In the gearbox of a 100 kg chain hoist, an intermediate shaft takes torque from a keyed gear and passes it to the next wheel. Distances run from the shaft's left end, in mm.

- Bearings 6000 (10 × 26 × 8) at 0 to 8 and 46 to 54.
- Driven wheel: module 1.5, 38 teeth, 14 wide, at 10 to 24. Its axis is 42 away.
- Driving gear: bore 14, 18 long, at 25 to 43, pressed on from the right against a shoulder; key 5 × 5 × 12, centred at 35.
- Speed 700 rpm, torque 4.2 N m, in both directions, in grease.
- If the hook snags at full speed: about 21 N m, without breaking.
- Yearly need: 4,000.

A centre distance of 42 mm with 38 teeth of module 1.5 leaves 18 teeth for the pinion. Its root is 23.2 mm across. As a separate piece on a 14 mm seat it would keep only 2.3 mm over the keyway, so I cut it on the shaft.

The shaft is turned from 16MnCr5, hobbed, case-hardened for the teeth, and ground between centres. The pinion is 15.5 mm long, so the 14 mm wheel stays in mesh across its whole width. Its right face is the gear's shoulder.

The gear seat is 14.03 mm, a press fit; the journals are 10.008 mm. Undercuts at the ground shoulders let the wheel run out and the rings seat flat.

In a snag the tooth force is 21 / 0.0135 = 1,560 N, or about 240 N/mm² at the tooth root. Across the keyway 11 mm remain: 21,000 / (π × 11³ / 16) = 80 N/mm² in torsion.

The keyway's floor corners have a radius of 0.2 mm; DIN 6885 allows 0.25 mm at most. A 5 × 5 key may have a chamfer of only 0.25 mm, and on corners of 0.5 mm it would ride up to 0.25 mm above the floor instead of seating on it.

The model, in build123d:

```python
"""Second shaft. It lies along z, with its left end at z = -93; names in X, and the x of a key, give places along z."""

from math import acos, cos, degrees, pi, radians, sin, tan
from build123d import *

def polar(radius, angle, centre=(0, 0)):
    return (centre[0] + radius * cos(radians(angle)), centre[1] + radius * sin(radians(angle)))


TIGHT = 0.03
BEARING_K5 = 0.008
LEAD_IN = 0.5
CENTRE_D = 3.35
STAGES = [(1, 14, 60, 0.3), (1.5, 18, 38, 0), (1.5, 19, 42, 0)]
BACKLASH = 0.05
PINION_X = [(-69, -57), (-83.5, -68), (-57, -37)]
GEAR_X = [(-68, -58), (-83, -69), (-56, -38)]
CASE_END = -85
BEARINGS = {"6203": (17, 40, 12, 24.4), "6202": (15, 35, 11, 21.4), "6201": (12, 32, 10, 18.4), "6000": (10, 26, 8, 15.1)}  # ISO 15: bore, outside, width; inner ring
SECOND_BEARING_X = (-93, -47)
KEYS = {"first": (5, 12, 14, -58), "second": (5, 12, 16, -77), "third": (5, 16, 17, -45), "wheel": (5, 22, 16, 0), "brake": (4, 8, 12, 59.5)}  # DIN 6885: width, length, shaft, x
KEYWAY_R = 0.2  # DIN 6885 allows 0.16 to 0.25 for a 5 x 5 key
JOURNALS = {size: sizes[0] + BEARING_K5 for size, sizes in BEARINGS.items()}
CUT = Mode.SUBTRACT


def turned(profile, at=Plane.XY, mode=Mode.ADD):
    """Revolves (radius, height) corners about the normal of one plane or several. A pair of points is an arc through the first; a third number rounds that corner."""
    with BuildSketch() as half:
        with BuildLine():
            here = profile[0][:2]
            for step in [*profile[1:], profile[0]]:
                if isinstance(step[0], tuple):
                    ThreePointArc(here, *step[:2])
                    here = step[1]
                else:
                    Line(here, step[:2])
                    here = step[:2]
        make_face()
        for corner in profile:
            if len(corner) > 2:
                fillet(half.vertices().sort_by_distance(corner[1] if isinstance(corner[0], tuple) else corner[:2])[0], corner[2])
    solid = revolve(Plane.XZ * half.sketch, Axis.Z, mode=Mode.PRIVATE).solid()
    add([solid.moved(plane.location) for plane in (at if isinstance(at, list) else [at])], mode=mode)


def prism(outline, start, end, at=Plane.XY, mode=Mode.ADD):
    extrude(at.offset(start) * outline, end - start, dir=at.z_dir, mode=mode)


def centred(start, steps, ground):
    """The profile of a shaft from (diameter, end) steps, between DIN 332 centres. Shoulders are chamfered and filleted, and a ground diameter ends in a DIN 509 E 0.6 x 0.3 undercut."""
    first, (last, end) = steps[0][0], steps[-1]
    depth = CENTRE_D / 2 / tan(radians(30))
    corners = [(0, start + depth), (CENTRE_D / 2, start), (first / 2 - LEAD_IN, start), (first / 2, start + LEAD_IN)]
    for (a, z), (b, _) in zip(steps, steps[1:]):
        low, high, s = min(a, b) / 2, max(a, b) / 2, 1 if b > a else -1
        edge = LEAD_IN if high - low > 1.2 else 0.3
        foot = [(low, z - 2.5 * s), (low - 0.3, z - 1.4 * s), (low - 0.3, z, 0.6)] if min(a, b) in ground else [(low, z, 0.6)]
        corners += ([*foot, (high - edge, z), (high, z + s * edge)] if high - low > 0.95 else [*foot[:2], (low - 0.3, z - 0.5 * s), (high, z + s)])[::s]
    return [*corners, (last / 2, end - LEAD_IN), (last / 2 - LEAD_IN, end), (CENTRE_D / 2, end), (0, end - depth)]


def stadium(length, width, centre=(0, 0), angle=0):
    with BuildSketch() as outline:
        with Locations(centre):
            SlotOverall(length, width, rotation=angle)
    return outline.sketch


def gear_sizes(stage, wheel):
    """Module, teeth and profile shift of a stage's pinion or wheel."""
    return STAGES[stage][0], STAGES[stage][1 + wheel], STAGES[stage][3] * (-1 if wheel else 1)


def tip_d(stage, wheel):
    m, count, shift = gear_sizes(stage, wheel)
    return m * (count + 2 + 2 * shift)


def cut_teeth(stage, wheel):
    """Cuts involute teeth of 20 degrees, one of them on +x."""
    m, count, shift = gear_sizes(stage, wheel)
    alpha, pitch_r = radians(20), m * count / 2
    base, over, root = pitch_r * cos(alpha), tip_d(stage, wheel) / 2 + 0.2 * m, pitch_r - m * (1.25 - shift)
    at_base = (m * (pi / 2 + 2 * shift * tan(alpha)) - BACKLASH * m) / 2 / pitch_r + tan(alpha) - alpha
    low = max(base, root + 0.3 * m)
    flank = [(r, 180 / count - degrees(at_base - tan(acos(base / r)) + acos(base / r))) for r in (low + (over - low) * (k / 4) ** 1.5 for k in range(5))]
    with BuildSketch() as gap:
        with BuildLine():
            floor = flank[0][1] - degrees(0.3 * m / root)
            for s in (-1, 1):
                side = Spline([polar(r, s * half) for r, half in flank])
                TangentArc(side @ 0, polar(root, s * floor), tangent=-(side % 0))
            ThreePointArc(*(polar(root, s * floor) for s in (-1, 0, 1)))
            ThreePointArc(*(polar(over, s * flank[-1][1]) for s in (-1, 0, 1)))
        make_face()
    with BuildSketch() as gaps:
        with PolarLocations(0, count, 180 / count):
            add(gap.sketch)
    prism(gaps.sketch, *(GEAR_X if wheel else PINION_X)[stage], mode=CUT)


def key_floor(name):
    width, _, shaft, _ = KEYS[name]
    return shaft / 2 - (width + 1) / 2


def key_slot(name):
    width, length, _, x = KEYS[name]
    return Plane.YZ.offset(key_floor(name)) * stadium(length, width, (0, x), 90)


def milled(floor, depth, corner):
    """The room that a bull-nosed cutter leaves, from a pocket's floor along +x."""
    with BuildPart() as room:
        extrude(floor, depth, dir=(1, 0, 0))
        fillet(room.edges().group_by(Axis.X)[0], corner)
    return room.part


def key_seat(name):
    add(milled(key_slot(name), KEYS[name][0], KEYWAY_R), mode=CUT)


SECOND_SEATS = (JOURNALS["6000"], KEYS["first"][2] + TIGHT)

journal, gear = SECOND_SEATS
with BuildPart() as shaft:
    turned(centred(SECOND_BEARING_X[0], [(journal, CASE_END), (14, PINION_X[1][0]), (tip_d(1, False), PINION_X[1][1]), (gear, SECOND_BEARING_X[1]),
                                         (journal, SECOND_BEARING_X[1] + BEARINGS["6000"][2])], SECOND_SEATS))
    key_seat("first")
    cut_teeth(1, False)

result = shaft.part
```
